- Sliding crosspiece of a hand bottle capper: two links pull its ends down, and it presses a steel bell onto the cap.
- Datum: the bell's axis, x toward the links, z up, carriage raised.
- Link pins: 6 mm, along y, at x = ±43.5, z = −2.5. Links 23.4 mm wide, eye radius 8.8. Each pulls 1.37 kN outward and down, 49° off vertical; twice that at overload.
- Bell: 32 mm body, shoulder at z = 4.7, M12 x 1.5 stem up to z = 23.7, where the upper stop is. Rim 35.8 mm, below z = −9.4.
- Spring: oval end turn, 17.9 x 23.8 mm inside, 2.2 mm wire centred at z = 13.1; pulls up to 69 N.
- Jaw cheeks: 40 mm inside, 46 outside, 47.2 over their raised bars (from x = 9.5 outward), with an 8.6 mm central gap. Lugs on them, 3 mm proud, x = 4.6 to 7.3, z = −15.9 to −31.2, must be locked inward from 12.5 mm of the 21 mm stroke. The stroke ends with the carriage's lower edge, its keel, on the jaws' feet, at z = −31.3.
- Handle pivots: 7 mm rivets through the jaws, along y, at x = ±35.5, z = −33.5 with the jaws shut. At full stroke they reach 1.2 mm above the keel, which must clear them.
- Wet; 100,000 yearly.

The carriage is a beam, loaded by the bell in the middle and by the links at its ends. PA6-GF30, moulded along the bell's axis, gives a 4 mm deck over a ribbed skirt, 18.9 mm deep in all. Side cores form the ears' holes and the spring's cleats.

The ears are 38 mm over their outer faces, to pass between the cheeks. Rivet ends lie in 2 mm sinks. Inner bosses bring the bearing length to 5.1 mm a side, so the pressure is 1370 / (2 × 5.1 × 6) = 22 MPa. The ears' roots are blended into the deck.

The bell's shoulder bears on a flat seat, and the thread above it is tapped through a sleeve. That sleeve is also the spring's post, with two cleats, and the upper stop.

On each face an 8.2 mm rib runs in the gap between the jaws. Below it a block carries two hooks with tapered mouths, which draw the lugs in and then hold them with 0.25 mm of play.

The part in FreeCAD (millimetres):

```python
"""Carriage."""

import FreeCAD as App
import Part
from FreeCAD import Vector
from math import hypot, radians, sqrt, tan

DRAFT = 0.6
SLOPE = tan(radians(DRAFT))
PLAY = 0.2                                   # beside each moulding that turns
EDGE_R, POCKET_R = 1.5, 0.8                  # upright corners of the cored pockets; edges of their floors and of the lock blocks
PIVOT_X = 8.5                                # jaw rivets, from the middle
HEEL = (27, -72)                             # handle's pivot on the jaw, from the jaw rivet
CARRIAGE_DROP, STROKE = 38.5, 21             # below the jaw rivets; until its keel lies on the jaws' feet
EAR_X = 43.5
EAR_Z = -2.5
HOLE_D = 6.2
HANDLE_RIVET_D = 7
JAW_Y = 23
BAR_H = 0.6
LUG_X = -3.9
LUG_W = 2.7
FORK_Y = 27.5
WALL = 3
RIB = 2
BOSS_R = 6.5                                 # round the rivets
LINK_Y = 11.7
BODY_Y, DECK_Z, DECK_T, KEEL_Z, DECK_X = 19.8, 8.7, 4, -10.2, 34
EAR_Y, EAR_R, EAR_MIDDLE, EAR_T, EAR_BLEND, SINK_D, SINK_H = 19, 12, 41.5, 4.5, 2.4, 11.4, 2
GUIDE_X, GUIDE_Y, GUIDE_Z = 4.1, 21.1, 10    # rib between the jaws' edges
LOCK_X, LOCK_Y, LOCK_H, LOCK_T, LOCK_WEB, LOCK_CHAMFER = 10.6, 29.4, 11.4, 3, 3.2, 0.9
HOOK_PLAY, HOOK_LEAD = 0.25, (1.3, 5.5)      # the hooks' tapered mouths draw the jaws in
COLLAR_R, COLLAR_H = 11.5, 3                 # under the spring
SLEEVE_H, RIB_SHORT = 12, 8                  # above the collar; inner ribs end short of the keel
BELL_D = 32
BELL_DROP = 51
RIM_D = 35.8
RIM_H = 1.2
THREAD_D = 12
WIRE = 2.2
COIL_R = 13
SPIGOT_R, GROOVE = 8.7, 2.5                  # posts inside the spring
CLEAT_X, CLEAT_W, CLEAT_T, CLEAT_H = 11.2, 5, 1.5, 3
BUTT_X, BUTT_Y, BUTT_T, BUTT_H = 9.4, -4.7, 1.2, 2.4            # stop for the wire's tip
FORK_GAP = JAW_Y + BAR_H + PLAY
HOOK_X, HOOK_Y = PIVOT_X + LUG_X + LUG_W + HOOK_PLAY, FORK_GAP + 2 * PLAY
SEAT_Z, COLLAR_Z = DECK_Z - DECK_T, DECK_Z + COLLAR_H
EAR_GRIP = 2 * (EAR_Y - SINK_H)
EARS = ((EAR_X, EAR_Z), (-EAR_X, EAR_Z))
ORIGIN, X, Y, Z = Vector(0, 0, 0), Vector(1, 0, 0), Vector(0, 1, 0), Vector(0, 0, 1)


def joined(bends):
    """A closed wire of sharp corners (point,) and arcs (start, middle, finish), with lines between them."""
    edges = []
    for last, bend in zip(bends[-1:] + bends[:-1], bends):
        if last[-1].distanceToPoint(bend[0]) > 0.001:
            edges.append(Part.LineSegment(last[-1], bend[0]).toShape())
        if len(bend) == 3:
            edges.append(Part.Arc(*bend).toShape())
    return Part.Wire(edges)


def outline(corners, inset, z):
    """The wire round counterclockwise corners (x, y, radius), moved inwards by the inset."""
    bends = []
    for i, (x, y, radius) in enumerate(corners):
        x0, y0, _ = corners[i - 1]
        x1, y1, _ = corners[(i + 1) % len(corners)]
        point = Vector(x, y, z)
        before = Vector(x - x0, y - y0, 0).normalize()
        after = Vector(x1 - x, y1 - y, 0).normalize()
        inwards = Vector(-before.y - after.y, before.x + after.x, 0)
        point = point + inwards * (inset / (1 + before.dot(after)))
        if radius == 0:
            bends.append((point,))
            continue
        side = 1 if before.cross(after).z > 0 else -1       # -1 in a hollow corner
        radius = radius - side * inset
        run = radius * tan(before.getAngle(after) / 2)
        inwards.normalize()
        middle = point + inwards * (side * (hypot(radius, run) - radius))
        bends.append((point - before * run, middle, point + after * run))
    return joined(bends)


def rectangle(x, y_min, y_max):
    return [(-x, y_min, 0), (x, y_min, 0), (x, y_max, 0), (-x, y_max, 0)]


def prism(corners, z, height):
    """Stands on z, or hangs from it, and narrows by the draft as it leaves it."""
    return Part.makeLoft(
        [outline(corners, 0, z), outline(corners, abs(height) * SLOPE, z + height)], True, True
    )


def drafted(corners, amount):
    """A prism on both sides of a plane that narrows by the draft as it leaves it."""
    upper = prism(corners, 0, amount)
    return upper.fuse(upper.mirror(ORIGIN, Z))


def upright(points, y, depth):
    """A plate with its outline in x and z, from y towards -y."""
    corners = [Vector(px, y, pz) for px, pz in points]
    return Part.Face(Part.makePolygon(corners + corners[:1])).extrude(Vector(0, -depth, 0))


def spigot(height):
    """Stands on z = 0 inside the spring. The oval end turn drops over the two cleats, and a quarter turn
    hooks it under them; the butt then stops the wire's tip one way, and a like butt at the spring's upper end,
    on another part, stops it the other way."""
    post = Part.makeCone(SPIGOT_R, SPIGOT_R - (height + 1) * SLOPE, height + 1, Vector(0, 0, -1))
    cleat = upright(
        [(SPIGOT_R - 1, GROOVE), (CLEAT_X, GROOVE), (CLEAT_X, GROOVE + CLEAT_T),
         (SPIGOT_R - 1, GROOVE + CLEAT_H)],
        CLEAT_W / 2, CLEAT_W,
    )
    butt = Part.makeBox(BUTT_X, BUTT_T, BUTT_H, Vector(0, BUTT_Y - BUTT_T, 0))
    return post.fuse(cleat).fuse(cleat.mirror(ORIGIN, X)).fuse(butt)


def lock_block():
    """The guide rib, and the block whose hooks take the jaws' lugs."""
    block = prism(rectangle(LOCK_X, HOOK_Y, LOCK_Y), 0, -LOCK_H)
    block = block.makeChamfer(LOCK_CHAMFER, [
        e for e in block.Edges
        if e.CenterOfMass.z < -LOCK_H + 0.01 and abs(e.CenterOfMass.x) > LOCK_X / 2
    ])
    block = block.makeFillet(POCKET_R, [
        e for e in block.Edges
        if e.CenterOfMass.z > -0.01 and e.CenterOfMass.y > LOCK_Y - 0.01
    ])
    knee, mouth = HOOK_LEAD[1] - LOCK_H, HOOK_X + HOOK_LEAD[0]
    hook = [(mouth, -LOCK_H - 1), (mouth, -LOCK_H - PLAY), (HOOK_X, knee), (HOOK_X + knee * SLOPE, 1)]
    gap = upright(hook + [(-x, z) for x, z in reversed(hook)], 0, LOCK_Y - HOOK_Y)
    gap = gap.rotated(ORIGIN, X, DRAFT).translated(Vector(0, LOCK_Y - LOCK_T, 0))
    web = prism(rectangle(LOCK_WEB / 2, BODY_Y - 1, LOCK_Y - 1), 0, KEEL_Z)
    guide = prism(rectangle(GUIDE_X, COIL_R + WIRE, GUIDE_Y), 0, GUIDE_Z)
    return block.cut(gap).fuse(web).fuse(guide)


def pocket(inset, z):
    """The wire of one pocket between the bell's wall, the middle rib and the outer walls."""
    radius = EDGE_R - inset
    reach = BELL_D / 2 + RIB + EDGE_R
    x, low, high = DECK_X - WALL - EDGE_R, WALL / 2 + EDGE_R, BODY_Y - DECK_T - EDGE_R
    first = Vector(sqrt(reach ** 2 - low ** 2), low, 0)
    last = Vector(sqrt(reach ** 2 - high ** 2), high, 0)
    turns = [
        (first, first * (-1 / reach), Y * -1),
        (Vector(x, low, 0), Y * -1, X),
        (Vector(x, high, 0), X, Y),
        (last, Y, last * (-1 / reach)),
    ]
    bends = [(c + a * radius, c + (a + b).normalize() * radius, c + b * radius) for c, a, b in turns]
    bends.append((bends[-1][2], (first + last).normalize() * (reach - radius), bends[0][0]))
    return joined([tuple(p + Vector(0, 0, z) for p in bend) for bend in bends])


def round_floor(core):
    top = max(core.Faces, key=lambda face: face.CenterOfMass.z)
    return core.makeFillet(POCKET_R, top.Edges)


end, inner = EAR_MIDDLE + EAR_R + 1, EAR_Y - EAR_T
quarter = [(DECK_X, inner, EAR_BLEND), (end, inner, 0), (end, EAR_Y, 0), (DECK_X, EAR_Y, EAR_X),
           (DECK_X - EAR_R, BODY_Y, 0)]
half = quarter + [(-x, y, r) for x, y, r in reversed(quarter)]
plan = half + [(-x, -y, r) for x, y, r in half]

boss_y = LINK_Y + PLAY
boss_plan = drafted(rectangle(2 * EAR_X, boss_y, boss_y + 4), EAR_R)
boss_plan = boss_plan.fuse(boss_plan.mirror(ORIGIN, Y))
slots = []
for x, z in EARS:
    slot = joined([
        (Vector(x + BOSS_R, BODY_Y, 0), Vector(x, BODY_Y, BOSS_R), Vector(x - BOSS_R, BODY_Y, 0)),
        (Vector(x - BOSS_R, BODY_Y, z), Vector(x, BODY_Y, z - BOSS_R), Vector(x + BOSS_R, BODY_Y, z)),
    ])
    slots.append(Part.Face(slot).extrude(Vector(0, -2 * BODY_Y, 0)))
bosses = slots[0].fuse(slots[1]).common(boss_plan)
lock = lock_block()
post = spigot(SLEEVE_H).rotated(ORIGIN, Z, 90).translated(Vector(0, 0, COLLAR_Z))

depth = 2 * (BODY_Y + 1)
carriage = Part.makeBox(2 * EAR_MIDDLE, depth, DECK_Z - KEEL_Z, Vector(-EAR_MIDDLE, -depth / 2, KEEL_Z))
for side in (1, -1):
    carriage = carriage.fuse(Part.makeCylinder(EAR_R, depth, Vector(side * EAR_MIDDLE, -depth / 2, 0), Y))
carriage = carriage.cut(Part.makeBox(2 * end, depth + 2, EAR_R, Vector(-end, -depth / 2 - 1, KEEL_Z - EAR_R)))
for side in (1, -1):
    carriage = carriage.cut(Part.makeCylinder(              # clears the handles' rivets
        HANDLE_RIVET_D / 2 + 3 * PLAY, depth + 2,
        Vector(side * (PIVOT_X + HEEL[0]), -depth / 2 - 1, HEEL[1] + CARRIAGE_DROP + STROKE), Y,
    ))
carriage = carriage.removeSplitter().common(drafted(plan, EAR_R + 1))
collar = Part.makeCone(COLLAR_R, COLLAR_R - COLLAR_H * SLOPE, COLLAR_H, Vector(0, 0, DECK_Z))
for piece in (collar, bosses, lock, lock.mirror(ORIGIN, Y), post):
    carriage = carriage.fuse(piece)
carriage = carriage.removeSplitter()

core_h = SEAT_Z - KEEL_Z                                    # cored from below
core = round_floor(Part.makeLoft([pocket(0, KEEL_Z), pocket(core_h * SLOPE, SEAT_Z)], True, True))
cores = [core, core.mirror(ORIGIN, Y)]
cores += [c.mirror(ORIGIN, X) for c in cores]
cores.append(round_floor(Part.makeCone(
    BELL_D / 2 + PLAY + core_h * SLOPE, BELL_D / 2 + PLAY, core_h, Vector(0, 0, KEEL_Z)
)))
for core in cores:
    carriage = carriage.cut(core)

keel_x, keel_y = DECK_X - WALL, BODY_Y - DECK_T             # so the keel's thrust runs straight along the walls
for x, y in ((keel_x, keel_y - 2 * WALL), (keel_x - 2 * WALL, keel_y)):
    carriage = carriage.cut(prism(rectangle(x, -y, y), KEEL_Z, RIB_SHORT))
flare = Part.makeCone(                                      # clears the flare of the bell
    RIM_D / 2 + 2 * PLAY, RIM_D / 2 + 2 * PLAY - WALL, WALL,
    Vector(0, 0, CARRIAGE_DROP - BELL_DROP + RIM_H),
)
carriage = carriage.cut(flare)
carriage = carriage.cut(Part.makeCylinder(THREAD_D / 2, CARRIAGE_DROP))

for x, z in EARS:
    carriage = carriage.cut(Part.makeCylinder(HOLE_D / 2, 2 * (FORK_Y + 1), Vector(x, -FORK_Y - 1, z), Y))
    for side in (1, -1):
        sink = Part.makeCylinder(SINK_D / 2, 2 * SINK_H, Vector(x, side * EAR_GRIP / 2, z), Y * side)
        carriage = carriage.cut(sink)

result = carriage.removeSplitter()
Part.show(result)
```
